Two parallel side members form one link of a robot's lifting arm; this is one of them. Take x from the lower pivot toward the upper one, which is 645 mm away.

- Welded end blocks have shoulders 50 mm high and 25 mm wide, at x 45 and x 600. Each can have a plug cut to suit the member.
- Two cross tubes of 35 mm diameter are welded to its inner side, centred on its height at x 152 and 520.
- A lug for a 6 kN actuator is welded to its outer side around x 318.
- The link bends by up to 290 N m in the plane of the 50 mm height, shared equally by the two members.
- Weight matters, since the arm has to lift itself.
- Outdoor use.
- 60 pieces a year.

Bending in one plane and welds on both sides suit a rectangular tube: it has flat faces for cross tubes and lugs, and most of its metal lies far from the middle. I use 6061-T6, 50 × 25 mm to match the end blocks, with 4 mm walls.

Its section modulus is about 6,200 mm³. Half of 290 N m gives 145,000 / 6,200 = 23 MPa. Welding softens this alloy to roughly 110 MPa beside the seam, so there is room for shocks. The thick wall also gives the 6 kN lug something to be welded to.

The piece is sawn square at 555 mm, the distance between the block shoulders. The only other work is a 3.5 mm hole in a narrow face, 40 mm from one end. Both ends are closed by welding, and without a vent the hot air inside would blow through the last seam.

CAD program (OpenSCAD, mm):

```openscad
// Lower rail.

$fn = 96;

LINK_L = 645;
RAIL_H = 50;
RAIL_W = 25;
RAIL_WALL = 4;
RAIL_END = 45;  // from the pivot to the tube
RAIL_CORNER = 2;
VENT_D = 3.5;

eps = 0.01;

module rail_profile() {
    difference() {
        offset(r = RAIL_CORNER)
            square([RAIL_H - 2 * RAIL_CORNER, RAIL_W - 2 * RAIL_CORNER], center = true);
        square([RAIL_H - 2 * RAIL_WALL, RAIL_W - 2 * RAIL_WALL], center = true);
    }
}

module rail() {
    difference() {
        translate([RAIL_END, 0, 0])
            rotate([90, 0, 90])
                linear_extrude(height = LINK_L - 2 * RAIL_END)
                    rail_profile();

        // vents the tube while it is welded
        translate([RAIL_END + 40, -RAIL_H / 2 - eps, 0])
            rotate([-90, 0, 0])
                cylinder(d = VENT_D, h = RAIL_WALL + 2 * eps);
    }
}

rail();
```
